This part ends a drone's rear arm and turns on the fold pin; 200 a year, outdoors. Datum: the upright 5 mm pin, x outward along the open arm. The tube's axis lies 16 mm beside the pin.

- Tube: carbon fibre, 25 mm outside, bonded in, with a 3 mm clocking screw 6 mm from its end. Leads need a 14 mm way.
- Body: a face at x 6; a fork 26.6 mm high, its floor at x −6.2, ending 6 mm beyond the pin on the side away from the tube. Two flanged bushes (7 mm outside, 8 mm long, 1 mm flanges), 1.2 mm of brake parts and 0.4 mm of play share the fork.
- Body's tongue: a half shell of 14.05 mm inner radius round the arm, opposite the pin, to x 19.
- Locking collar: an 8° cone, 33 mm across at x 12, narrowing outward, and an M30 × 1.5 thread from x 26.5 to 43. It backs off 7.5 mm along the arm, until its keeper meets the inner end of the arm's thread. The keeper is a 3 mm screw, at x 22.5 when the collar is tight, with its tip 14.1 mm from the tube's axis.

The arm folds 122° to a stop. Full thrust is 82 N at x 351.

Most surfaces are round about the tube's axis, so the part is turned from 7075-T6. The lug beside it is milled, and so is the neck's other side up to x 19, where lug and half cone bar the lathe. The part is anodised before bonding, since bare 7075 corrodes against wet carbon fibre.

The tube sits 35 mm deep in a 25.2 mm bore, which leaves 0.1 mm all round for adhesive. The neck outside is 28 mm, to fit inside the body's tongue. That leaves a 1.4 mm wall, the weakest section: 82 N × 0.332 m on 741 mm³ gives 37 MPa, even without the tube's help.

On the pin's side a half cone completes the tongue's cone, so the collar grips both at once. The thread runs from x 31.5 to 44. The plain neck between cone and thread leaves the collar's keeper room to back off: 7.5 mm from its edge at x 24 to the thread, which stops it.

The lug is 23 mm high; with two bush flanges, the brake parts and the play it fills the fork. Its radius round the pin is 5.7 mm, which clears the fork's floor by 0.5 mm. One flank is angled so that it lands on the floor's edge at 122°, so folding needs no separate stop. A radial hole on the pin's side takes the clocking screw.

The model, in OpenSCAD:

```openscad
// Rear knuckle. The origin lies on the tube's axis, abreast of the pin, which stands upright at y = 16.

$fn = 96;
eps = 0.01;

PIN_OFFSET = 16;
REAR_FOLD = 122;
TUBE_D = 25;
TUBE_START = 9;
CABLE_BORE = 14;
CABLE_EASE = 0.8;
KEY_X = 15;
FACE_X = 6;
EAR_R = 6;
FORK_FLOOR = -6.2;
BUSH_D = 7;
LUG_R = 5.7;
LUG_Z = 11.5;
LUG_END = 10;
LUG_ROOT_R = 1.5;
NECK_D = 28;
KNUCKLE_END = 44;
BOND_GAP = 0.1;
THREAD_D = 30;
THREAD_START = 31.5;
TONGUE_END = 19;
// the collar seats on the tongue and on the knuckle's half cone
CONE_R = 16.5;
CONE_ANGLE = 8;
CONE_FLAT = 13.5;
COLLAR_START = 12;

function cone_radius(x) = CONE_R - (x - COLLAR_START) * tan(CONE_ANGLE);

SOCKET_R = TUBE_D / 2 + BOND_GAP;

// Profiles are points (radius, x).
KNUCKLE_OUTSIDE = [
    [0, KNUCKLE_END],
    [NECK_D / 2, KNUCKLE_END],
    [THREAD_D / 2, KNUCKLE_END - 1],
    [THREAD_D / 2, THREAD_START],
    [NECK_D / 2, THREAD_START],
    [NECK_D / 2, FACE_X],
    [0, FACE_X]
];
KNUCKLE_INSIDE = [
    [0, KNUCKLE_END + eps],
    [SOCKET_R + 0.4, KNUCKLE_END + eps],
    [SOCKET_R + 0.4, KNUCKLE_END],
    [SOCKET_R, KNUCKLE_END - 0.4],
    [SOCKET_R, TUBE_START],
    [CABLE_BORE / 2, TUBE_START],
    [CABLE_BORE / 2, FACE_X - eps],
    [0, FACE_X - eps]
];
KNUCKLE_CONE = [
    [0, TONGUE_END],
    [cone_radius(TONGUE_END), TONGUE_END],
    [CONE_R, COLLAR_START],
    [CONE_R, LUG_END],
    [0, LUG_END]
];

module revolve_x(profile) {
    rotate([0, 90, 0])
        rotate_extrude()
            polygon(profile);
}

// Eases the mouth of a bore that runs along +z from the origin.
module lead_in(d, size = 0.3) {
    translate([0, 0, -eps])
        cylinder(h = 2 * size + eps, r1 = d / 2 + size + eps, r2 = d / 2 - size);
}

// The knuckle's lug; its flank meets the edge of the fork's floor when the arm is folded.
module lug_outline(fold) {
    reach = norm([FORK_FLOOR, EAR_R]);
    bearing = atan2(EAR_R, FORK_FLOOR) - fold;
    normal = bearing + acos(LUG_R / reach);
    flank_end = PIN_OFFSET + (LUG_R - LUG_END * cos(normal)) / sin(normal);
    underside = PIN_OFFSET - LUG_R;

    hull() {
        translate([0, PIN_OFFSET])
            circle(r = LUG_R);
        polygon([[0, PIN_OFFSET], [LUG_END, underside], [LUG_END, flank_end]]);
    }
    translate([FACE_X, 0])
        square([LUG_END - FACE_X, PIN_OFFSET]);

    // root fillet
    translate([FACE_X - LUG_ROOT_R, underside - LUG_ROOT_R])
        difference() {
            square(LUG_ROOT_R + eps);
            circle(r = LUG_ROOT_R);
        }
}

module half_cone() {
    intersection() {
        revolve_x(KNUCKLE_CONE);
        translate([0, 0, -CONE_FLAT])
            cube([KNUCKLE_END, 20, 2 * CONE_FLAT]);
    }
}

module knuckle() {
    difference() {
        union() {
            translate([0, 0, -LUG_Z])
                linear_extrude(height = 2 * LUG_Z)
                    lug_outline(REAR_FOLD);
            revolve_x(KNUCKLE_OUTSIDE);
            half_cone();
        }

        // cable bore and tube socket
        revolve_x(KNUCKLE_INSIDE);
        translate([FACE_X, 0, 0])
            rotate([0, 90, 0])
                lead_in(CABLE_BORE, CABLE_EASE);

        // bush
        translate([0, PIN_OFFSET, LUG_Z])
            rotate([180, 0, 0])
                lead_in(BUSH_D);
        translate([0, PIN_OFFSET, -LUG_Z - eps])
            cylinder(h = 2 * LUG_Z + 2 * eps, d = BUSH_D);

        // key
        translate([KEY_X, 0, 0])
            rotate([-90, 0, 0])
                cylinder(h = CONE_R + 1, d = 3);
    }
}

knuckle();
```
